This is the middle section of a small outdoor servo's housing. It surrounds the motor and must carry off about 2 W of its heat. Datum: centre of the lower face, Z up, sizes in mm.

- Covers, 40 x 20 with 1.2 corner radii, meet it flush at Z 0 and Z 19.6.
- Motor: 17 across, axis at X 9.85, from Z 15.6 down through the lower face.
- A gear plate, 37.6 x 17.6, carries the motor. It drops in from above, its underside at Z 15.6, and must be held sideways.
- The lower cover has a locating lip of the same outline, 1 high.
- Four 2 mm screws pass through at X ±17.7, Y ±7.7.
- A position sensor hangs from the plate at X -10.1 and is 17 across in Y.
- Each joint has a rubber ring of 0.7 section, centre line 38.5 x 18.5, to be squeezed by about a quarter.
- 200,000 a year.

Heat rules out plastic, and everything inside runs straight through from end to end. That suits an aluminium extrusion, sawn to 19.6 mm, with no draft to bore away.

The section has a round cradle for the motor and an open room for the sensor, with 1.2 mm walls between and at the ends. The cradle is extruded at 16.7 mm and bored to 17.2, which leaves 0.1 mm round the can. The screws run in open channels 2.2 mm wide, so no long holes are drilled.

Beyond that bore, only the ends need machining. Each gets a nest of 37.7 x 17.7 mm, 0.05 mm clear per side: 4 mm deep above for the gear plate, 1.2 mm deep below for the lip. Round each nest lies a rebate 0.53 mm deep, which squeezes the 0.7 mm ring by 24 %. The rebate leaves a 0.35 mm rim outside the ring.

The part in CadQuery (millimetres):

```python
"""Middle case."""

import cadquery as cq


class Gear:
    def __init__(self, module, teeth, shift, backlash, topping=0):
        self.module = module
        self.teeth = teeth
        self.shift = shift
        self.backlash = backlash
        self.topping = topping  # modules turned off the tips, for a wider land


CASE_L, CASE_W, CASE_R = 40, 20, 1.2
BOTTOM_H = 7
MIDDLE_H = 19.6
TOP_Z = BOTTOM_H + MIDDLE_H
WALL = 1.2
SCREW_X, SCREW_Y = 17.7, 7.7
MOTOR_PINION, FIRST_WHEEL = Gear(0.3, 10, 0.4, 0.02, 0.05), Gear(0.3, 48, -0.4, 0.04)
THIRD_PINION, OUTPUT_WHEEL = Gear(0.5, 11, 0.44, 0.012, 0.05), Gear(0.5, 33, 0.1, 0.012)  # both shifted outward, for thick bronze teeth
OUTPUT_SPREAD = 0.25  # by which those two shifts part the last pair of axes


def centres(pinion, wheel):
    return pinion.module * (pinion.teeth + wheel.teeth) / 2


OUTPUT_X = -10.1
MIDDLE_X = OUTPUT_X + centres(THIRD_PINION, OUTPUT_WHEEL) + OUTPUT_SPREAD
MOTOR_X = MIDDLE_X + centres(MOTOR_PINION, FIRST_WHEEL)
DECK_Z = 22.6
CRADLE_D, CRADLE_CORE, CHANNEL_L, HORN_R = 17.2, 16.7, 3, 0.5  # the cradle as bored and as extruded
NEST, NEST_R = (37.7, 17.7), 1.3  # takes the deck above and the bottom cover's lip below
LIP_DEPTH = 1.2
REBATE, REBATE_R, REBATE_DEPTH = (39.3, 19.3), 1.3, 0.53  # takes a case ring at each end


def both_sides(x, y):
    return [(x, y), (x, -y)]


def rounded_block(size, radius, z, height):
    return cq.Workplane("XY", origin=(0, 0, z)).rect(*size).extrude(height).edges("|Z").fillet(radius)


def motor_cylinder(diameter):
    return cq.Workplane("XY").moveTo(MOTOR_X, 0).circle(diameter / 2).extrude(MIDDLE_H)


def middle_section():
    """The extrusion: a room for the sensor, a round motor cradle, and four open screw channels."""
    inside_l, inside_w = CASE_L - 2 * WALL, CASE_W - 2 * WALL
    channel_w = inside_l - 2 * SCREW_X
    ribs = (
        cq.Workplane("XY")
        .pushPoints(both_sides(-SCREW_X + (channel_w + WALL) / 2, inside_w / 2))
        .rect(WALL, 2 * CHANNEL_L)
        .extrude(MIDDLE_H)
    )
    room = (
        cq.Workplane("XY", origin=(-inside_l / 2, 0, 0))
        .box(inside_l / 2 + MOTOR_X, inside_w, MIDDLE_H, centered=(False, True, False))
        .cut(motor_cylinder(CRADLE_D + 2 * WALL))
        .cut(ribs)
        .edges("|Z and <X")
        .fillet(WALL)
        .edges("|Z")
        .filter(lambda e: e.Center().x > -SCREW_X + WALL / 2)
        .fillet(HORN_R)
    )
    channels = (
        cq.Workplane("XY")
        .moveTo(SCREW_X, 0)
        .slot2D(2 * SCREW_Y + channel_w, channel_w, 90)
        .extrude(MIDDLE_H)
    )
    cradle = (
        motor_cylinder(CRADLE_CORE)
        .union(channels)
        .edges("|Z")
        .filter(lambda e: e.Center().x > MOTOR_X and 1 < abs(e.Center().y) < SCREW_Y - 1)
        .fillet(HORN_R)
    )
    return rounded_block((CASE_L, CASE_W), CASE_R, 0, MIDDLE_H).cut(room).cut(cradle)


case = middle_section().cut(motor_cylinder(CRADLE_D))
for z, nest_depth, way in ((0, LIP_DEPTH, 1), (MIDDLE_H, TOP_Z - DECK_Z, -1)):
    case = case.cut(rounded_block(NEST, NEST_R, z, way * nest_depth))
    case = case.cut(rounded_block(REBATE, REBATE_R, z, way * REBATE_DEPTH))

result = case
```
